Weld current leaves a turning table through two sprung brushes that press up against a copper ring. Each brush needs a holder, 120 a year in all.

Positions: x and y from the table's axis, z from the machine's tilt axis.

1. The holder is fixed to the outer face of an upright steel plate at x = 300, by two M8 screws at z = 88, 24 mm to each side of y = 125. The brush is centred at y = 125.
2. The copper ring's lower face is at z = 169, over radii of 315 to 365. Screw heads reach out to radius 328, and the brush must miss them.
3. The brush is 32 across and 50 long. Its spring is 22 across and 39 long when fitted.
4. A flexible copper lead, 10 mm thick, leaves the brush downward through the spring.
5. The brush carries 250 A at 50% duty. None of it may reach the plate.
6. The table tilts to 125 degrees, among spatter and warm parts.

The holder has to guide and insulate at once. Phenolic laminate does both and stands more warmth than common plastics. It comes as bar, so the holder is sawn and drilled with no tooling.

To miss the screw heads and stay on the copper, the brush's centre must lie at a radius of 344 to 349, or 20.5 to 25.8 mm from the plate. A block 45 thick with its bore in the middle puts it at 22.5.

The bore is 32.5 across and 70 deep in a block 80 high, over a 10 mm floor that carries the spring. With 39 mm of spring and 50 of brush, the block's top is 19 mm below the copper, and a new brush is guided over 31 mm. A 13 mm hole in the floor lets the lead out.

The width of 70 holds the two screw holes beside the bore. Only 3.25 mm of laminate separates them from it, so they must be drilled straight.

The model, in FreeCAD:

```python
"""Brush holder."""

import FreeCAD as App
import Part
from FreeCAD import Vector

BRUSH_D = 32
HOLDER_OUT, HOLDER_W, HOLDER_Z, HOLDER_FLOOR = 45, 70, (70, 150), 10
HOLDER_SCREW_Y, HOLDER_SCREW_Z, PIGTAIL_D = 24, 88, 13
CLEAR = {5: 5.5, 6: 6.6, 8: 9, 10: 11, 12: 13.5, 16: 17.5, 20: 22}

HOLDER_H = HOLDER_Z[1] - HOLDER_Z[0]
HOLDER_HOLES = [(side * HOLDER_SCREW_Y, HOLDER_SCREW_Z - HOLDER_Z[0]) for side in (-1, 1)]
HOLDER_BORE = BRUSH_D + 0.5


def make_brush_holder():
    """Of laminate, so that the weld current stays out of the steel plate.
    The origin is the middle of the underside, at x = 322.5, y = 125 and z = 70 on the machine; the plate is on the -x side."""
    holder = Part.makeBox(HOLDER_OUT, HOLDER_W, HOLDER_H, Vector(-HOLDER_OUT / 2, -HOLDER_W / 2, 0))
    holes = [
        Part.makeCylinder(HOLDER_BORE / 2, HOLDER_H - HOLDER_FLOOR, Vector(0, 0, HOLDER_FLOOR)),
        Part.makeCylinder(PIGTAIL_D / 2, HOLDER_H),
    ]
    for y, z in HOLDER_HOLES:
        holes.append(Part.makeCylinder(CLEAR[8] / 2, HOLDER_OUT, Vector(-HOLDER_OUT / 2, y, z), Vector(1, 0, 0)))
    for hole in holes:
        holder = holder.cut(hole)
    return holder.removeSplitter()


result = make_brush_holder()
Part.show(result)
```
